- On a snake robot, an 8 mm cable harness loops from one link's cover to the next. This part steers the start of the loop and keeps its pull off the plug.
- Datum: midway between two 3.2 mm holes, 12 mm apart across the robot, in the cover's flat top. They are countersunk from beneath, in plastic 3.5 mm thick.
- The harness leaves its plug horizontally and backward, 22 mm ahead of the datum and 6.6 mm above it, on the centre line.
- It must go on backward at 45° upward, and bend to no less than 25 mm radius.
- A nylon tie, 3.6 x 1.1 mm, is at hand.
- A snagged loop pulls with 40 N in any direction.
- Needed: 16 a year.

The cable's path fixes the seat. A 25 mm arc from the plug reaches 45° at a point 4.3 mm ahead of the datum and 13.9 mm up. There an 8 mm long groove begins, cut to the harness's own radius.

Beneath the groove, behind 2 mm of material, a tunnel of 4.2 x 1.7 mm takes the tie.

The stem is 8 mm wide and stands on a rounded foot, 19 x 7 mm and 6 mm high. Two 2.9 x 9.5 mm tapping screws come up from beneath, so no screw head lies near the cable. They reach the foot's top, but their last 2.3 mm is point, so the full thread grips over 3.7 mm. 40 N fore or aft, 20 mm above the cover, tips the foot on its edge, 3.5 mm from the screws, and draws about 115 N on each. That is 3.4 MPa of shear round the thread, which PETG should bear.

I print it in PETG, standing on its foot with a brim. The layers then lie across the stem, which is its weak direction. 40 N at the groove's upper end, 14 mm above the foot, gives about 7.5 MPa at a corner of the stem's root when it pulls slantwise, which PETG should bear across its layers.

The model, in CadQuery:

```python
"""Cable saddle. Aims the harness upward on the centre line, between the tyres, and takes its pull off the rear plug.

The datum, midway between the screw holes on the cover's top, is at (-99, 0, 39); x points forward and z up.
"""

import cadquery as cq

PILOT = {2.2: 1.9, 2.9: 2.5}  # for screws that form their thread in plastic
COVER_TOP = 39
HARNESS_D, HARNESS_BEND = 8, 25
SADDLE_RISE, SADDLE_L, SADDLE_X, SADDLE_HOLES, SADDLE_FOOT, TIE, TIE_DROP = 45, 8, -99, 12, (7, 6), (3.6, 1.1), 6
SADDLE_SCREWS = [(SADDLE_X, s * SADDLE_HOLES / 2) for s in (1, -1)]
BOOT_TIP = 17
BOOT_Z = 6.6
BOOT = COVER_TOP + BOOT_Z
REAR_SOCKET = (-60, 0, 180)


def harness_rise(angle):
    """On the harness's axis, x along it, where it has bent so far upward out of the rear plug."""
    return (
        cq.Location((*REAR_SOCKET[:2], BOOT + HARNESS_BEND), (0, 0, 1), REAR_SOCKET[2])
        * cq.Location((BOOT_TIP, 0, 0), (0, 1, 0), -angle)
        * cq.Location((0, 0, -HARNESS_BEND))
    )


SADDLE = harness_rise(SADDLE_RISE) * cq.Location((SADDLE_L / 2, 0, 0))

toe, heel = SADDLE_X + SADDLE_FOOT[0] / 2, SADDLE_X - SADDLE_FOOT[0] / 2
seat = [
    (SADDLE * cq.Location((s * SADDLE_L / 2, 0, -drop))).toTuple()[0][::2]
    for s, drop in ((-1, 2.8), (1, 2.8), (1, TIE_DROP + 3.5))
]
foot = (
    cq.Workplane("XY", origin=(0, 0, COVER_TOP))
    .pushPoints([(SADDLE_X, 0)])
    .slot2D(SADDLE_HOLES + SADDLE_FOOT[0], SADDLE_FOOT[0], 90)
    .pushPoints(SADDLE_SCREWS)
    .circle(PILOT[2.9] / 2)
    .extrude(SADDLE_FOOT[1])
)
harness = cq.Workplane("YZ").circle(HARNESS_D / 2).extrude(2 * SADDLE_L, both=True)
# tunnel for the tie
tunnel = cq.Workplane("XY", origin=(0, 0, -TIE_DROP - (TIE[1] + 0.6) / 2)).box(TIE[0] + 0.6, HARNESS_D, TIE[1] + 0.6)

saddle = (
    cq.Workplane("XZ")
    .polyline([(heel, COVER_TOP), (toe, COVER_TOP), (toe, COVER_TOP + SADDLE_FOOT[1]), *seat])
    .close()
    .extrude(HARNESS_D / 2, both=True)
    .union(foot)
    .cut(cq.Workplane(obj=harness.val().moved(SADDLE)))
    .cut(cq.Workplane(obj=tunnel.val().moved(SADDLE)))
)

result = saddle
```
